- Drives a servo's output wheel; carries the separate wheel that turns it.
- Datum: axis of a fixed 1.2 mm pin; z = 0 on the gear that supports this one from below.
- Output wheel: 29 teeth, module 0.3, 25°, no shift, tip 9.3 mm; 6.1 mm away, z 0 to 1.9 mm. Reduction at least 2.6 to 1.
- Carried wheel: hard steel, z 2.05 to 3.25 mm. Its socket is free to match this part's teeth, up to 3.1 mm across, with a mouth countersunk to 3.4 mm on top. It must never come loose.
- A 6.8 mm gear crown turns 5.65 mm away on the other side.
- Ceiling at z 3.45 mm; a little end play.
- 0.42 N m peak with mesh friction, 261 N at the teeth without it; about 440 rpm, greased.
- No bores ground under 3 mm.
- 10,000 per year.

The output mesh carries the highest tooth force in the train, so this pinion is case-hardened 16MnCr5, turned from bar and hobbed. Eleven teeth give 2.64 to 1. The +0.3 shift thickens their roots, and the 4.08 mm tip diameter clears the crown by 0.21 mm.

The hob runs the full 3.4 mm length. Above z 2.05 mm the blank is first turned down to a 3.1 mm spigot, whose shortened teeth key the wheel. The spigot stays soft, and its end is spread to 3.3 mm in the countersink, which locks the wheel against the shoulder.

The bore is 1.21 mm for 0.01 mm of play on the pin. Its upper 1.7 mm is eased to 1.23 mm, because pressing and staking squeeze the spigot inwards and the bore cannot be ground afterwards. The total height leaves 0.05 mm of end play.

The part in build123d (millimetres):

```python
"""High pinion. As staked: the spigot's teeth are spread into the wheel's countersink."""

from math import acos, cos, degrees, pi, radians, sin, tan
from typing import NamedTuple
from build123d import *

COVER_H, MIDDLE_H, DECK_H = 4.6, 14.1, 0.7
Z_JOINT = COVER_H + MIDDLE_H
Z_DECK = Z_JOINT + DECK_H
EDGE = 0.1


class Gear(NamedTuple):
    module: float
    teeth: int
    shift: float
    tip_d: float
    pressure_angle: float = 20


BACKLASH = 0.01  # off each gear's teeth
HIGH_PINION = Gear(0.3, 11, 0.3, 4.08, 25)
END_PLAY, PASSING = 0.05, 0.15  # under the top case; between gears that pass over each other
LOW_WHEEL_T, HAT_WHEEL_T, HIGH_WHEEL_T, OUTPUT_WHEEL_T = 0.6, 0.8, 1.2, 1.9
TIP_CHAMFER = 0.15  # on the tooth ends that slide into mesh
SHIM_T = 0.1
SPIGOT_D, STAKE_D, STAKE_MOUTH = 3.1, 3.3, 3.4  # the high pinion's shortened teeth key it in its wheel, and are staked over
EASED_BORE, EASED_L = 1.23, 1.7  # the bore is wider inside the spigot, where press and stake close it
GEAR_BORE = 1.21
Z_LOW_WHEEL = Z_DECK + SHIM_T
Z_HAT_WHEEL = Z_LOW_WHEEL + LOW_WHEEL_T + END_PLAY + PASSING
Z_HIGH_PINION = Z_HAT_WHEEL + HAT_WHEEL_T + PASSING
Z_HIGH_WHEEL = Z_HIGH_PINION + OUTPUT_WHEEL_T + PASSING
Z_GEAR_TOPS = Z_HIGH_WHEEL + HIGH_WHEEL_T + PASSING
HIGH_PINION_H = Z_GEAR_TOPS - Z_HIGH_PINION
SPIGOT_AT = Z_HIGH_WHEEL - Z_HIGH_PINION


def level(z):
    return Plane.XY.offset(z)


def polar(r, angle):
    return r * cos(radians(angle)), r * sin(radians(angle))


def half_section(points):
    """A face in the XZ plane from (diameter, z) corners, to revolve about z."""
    with BuildSketch(Plane.XZ) as section:
        Polygon(*[(d / 2, z) for d, z in points], align=None)
    return section.sketch


def lead_in(bore, z, size=EDGE):
    """The double cone that chamfers a bore's mouth at height z, from either side."""
    with BuildPart() as cone:
        revolve(half_section([(0, z - size), (bore, z - size), (bore + 2 * size, z), (bore, z + size), (0, z + size)]), Axis.Z)
    return cone.part


def root_d(gear):
    return gear.module * (gear.teeth + 2 * gear.shift - 2.5)


def tooth_gaps(gear, z, gap_on_x=False, thinning=BACKLASH):
    """The gaps between a gear's involute teeth, with rounded roots, at height z. A tooth or a gap lies on +x."""
    alpha = radians(gear.pressure_angle)
    pitch_r = gear.module * gear.teeth / 2
    base_r, root_r, outer_r = pitch_r * cos(alpha), root_d(gear) / 2, gear.tip_d / 2 + 0.01
    thickness = gear.module * (pi / 2 + 2 * gear.shift * tan(alpha)) - thinning

    def flank(r, side):
        roll = acos(min(base_r / r, 1))
        half_tooth = thickness / (2 * pitch_r) + tan(alpha) - alpha - tan(roll) + roll
        return polar(r, side * degrees(pi / gear.teeth - half_tooth))

    start_r = max(base_r, root_r + gear.module / 4)
    with BuildSketch() as gap:
        with BuildLine():
            for side in (-1, 1):
                ThreePointArc(*[flank(r, side) for r in (start_r, 0.6 * start_r + 0.4 * outer_r, outer_r)])
            ThreePointArc(flank(start_r, -1), (root_r, 0), flank(start_r, 1))
            Polyline(flank(outer_r, -1), (outer_r + gear.module, 0), flank(outer_r, 1))
        make_face()
    with BuildSketch(level(z)) as gaps:
        with PolarLocations(0, gear.teeth, start_angle=0 if gap_on_x else 180 / gear.teeth):
            add(gap.sketch)
    return gaps.sketch


mouth, flare, crest = SPIGOT_AT + HIGH_WHEEL_T, (STAKE_MOUTH - SPIGOT_D) / 2, (STAKE_MOUTH - STAKE_D) / 2
with BuildPart() as pinion:
    revolve(half_section([
        (0, 0), (HIGH_PINION.tip_d - 2 * TIP_CHAMFER, 0), (HIGH_PINION.tip_d, TIP_CHAMFER), (HIGH_PINION.tip_d, SPIGOT_AT),
        (SPIGOT_D, SPIGOT_AT), (SPIGOT_D, mouth - flare), (STAKE_D, mouth - crest), (STAKE_D, mouth + crest),
        (SPIGOT_D, HIGH_PINION_H), (0, HIGH_PINION_H),
    ]), Axis.Z)
    extrude(tooth_gaps(HIGH_PINION, 0), HIGH_PINION_H, mode=Mode.SUBTRACT)
    with Locations((0, 0, HIGH_PINION_H)):
        CounterBoreHole(GEAR_BORE / 2, EASED_BORE / 2, EASED_L)
    add([lead_in(GEAR_BORE, z) for z in (0, HIGH_PINION_H)], mode=Mode.SUBTRACT)

result = pinion.part
```
